Inside a wheel hub motor, this part holds the stator and a holding brake on a fixed steel axle. From the axle's collar face as z = 0, the axle seat is 32 mm in diameter with a 10 mm key at 0° that stands 3 mm proud between z = 5 and 27; the stator has a 146 mm bore and lies from z = 12 to 47; the brake is 138 mm outside and 66 mm inside, and is mounted at z = 7 by three M6 screws at 45 mm radius (30°, 150°, 270°); and the rotor starts at z = 32 near the axle. Two 8 mm brake rods pass at 40 mm radius (0° and 180°), a brake lead at 52 mm (90°), and two M3 pillars for a sensor board stand at 62 mm (±32°), while 63 N m at peak goes from stator to axle and the air gap is only 0.7 mm.

The stator surrounds the brake, so the part becomes a cup: stator outside, brake inside, axle hub in the middle. Between the 146 and 138 mm diameters there is room for a wall of 3.9 mm. Aluminium 6061-T6 keeps it light and leads the winding's heat to the axle. It is turned from billet, which gives the round seats that a 0.7 mm air gap needs.

A 1.5 mm shoulder at z = 12 sets the stator's place, and the cup is 0.06 mm smaller than its bore to leave room for adhesive. The web is 7 mm thick and carries the screw, rod, pillar and lead holes.

The hub is 52 mm across, so it passes through the brake, and ends 1.5 mm before the rotor. It is pressed on with 0.06 mm; warming by 80 K takes about half of that, so the key is there for the torque. At 63 N m the key presses with 3.9 kN on 3 × 12 mm of straight side, about 110 MPa.

The model, in build123d:

```python
"""Stator carrier. Pressed and keyed on the axle; the stator is bonded round its cup, which pilots the brake.

The axle's collar face, the brief's z = 0, is at z = 58 here.
"""

import math
from build123d import *

SIDES = (-1, 1)
sin, cos, tan = (lambda a, f=f: f(math.radians(a)) for f in (math.sin, math.cos, math.tan))
CLEAR = {3: 3.4, 4: 4.5, 5: 5.5, 6: 6.6, 8: 9, 10: 11}  # clearance holes
COLLAR_Z = (34, 58)
CARRIER_SEAT = 32
CARRIER_PRESS = 0.06
BOND = 0.06
KEY_W = 10
KEY_OUT = 3.3
STATOR_IN = 73
STACK_Z = (70, 105)
WEB_Z, CARRIER_HUB = (COLLAR_Z[1], 65), 52
ROTOR_Z = (90, 119)
BRAKE_R = 69
BRAKE_SCREW_R = 45
PULL_R = 40
PULL_D = 8
HALL_POST_R = 62
HALL_POST_A = 32


def outline(points, plane=Plane.XY):
    """A closed outline; a third number rounds that corner."""
    with BuildSketch(plane) as sketch:
        Polygon(*[p[:2] for p in points], align=None)
        for p in points:
            if p[2:] and p[2]:
                fillet(sketch.vertices().sort_by_distance((p[0], p[1], 0))[0], p[2])
    return sketch.sketch


def on_circle(r, count, start=0):
    return [(r * cos(start + 360 * k / count), r * sin(start + 360 * k / count)) for k in range(count)]


CARRIER_R, CARRIER_IN, CARRIER_HOLE, CARRIER_NOSE = STATOR_IN - BOND / 2, BRAKE_R + 0.05, (CARRIER_SEAT - CARRIER_PRESS) / 2, ROTOR_Z[0] - 1.5
CARRIER_OUT = [(CARRIER_R - 0.8, STACK_Z[1]), (CARRIER_R, STACK_Z[1] - 0.8), (CARRIER_R, STACK_Z[0]), (STATOR_IN + 1.5, STACK_Z[0]), (STATOR_IN + 1.5, WEB_Z[0])]
CARRIER_CUP = [(CARRIER_IN + 0.6, STACK_Z[1]), (CARRIER_IN, STACK_Z[1] - 0.6), (CARRIER_IN, WEB_Z[1]), (CARRIER_HUB / 2, WEB_Z[1]), (CARRIER_HUB / 2, CARRIER_NOSE)]
CARRIER_BORE = [(CARRIER_HOLE + 1, WEB_Z[0]), (CARRIER_HOLE, WEB_Z[0] + 1), (CARRIER_HOLE, CARRIER_NOSE)]
BRAKE_SCREWS, PULLS = on_circle(BRAKE_SCREW_R, 3, 30), on_circle(PULL_R, 2)
HALL_POSTS = [(HALL_POST_R * cos(HALL_POST_A), s * HALL_POST_R * sin(HALL_POST_A)) for s in SIDES]
LEAD_HOLE, LEAD_AT = 8, (0, 52)

with BuildPart() as carrier:
    revolve(outline(CARRIER_OUT + CARRIER_BORE + CARRIER_CUP[::-1], Plane.XZ), Axis.Z)
    with BuildSketch(Plane.XY.offset(WEB_Z[0])):
        Rectangle(CARRIER_SEAT / 2 + KEY_OUT, KEY_W, align=(Align.MIN, Align.CENTER))
        for d, places in ((CLEAR[6], BRAKE_SCREWS), (3, HALL_POSTS), (LEAD_HOLE, [LEAD_AT]), (PULL_D + 1, PULLS)):
            with Locations(*places):
                Circle(d / 2)
    extrude(amount=CARRIER_NOSE - WEB_Z[0], mode=Mode.SUBTRACT)

result = carrier.part
```
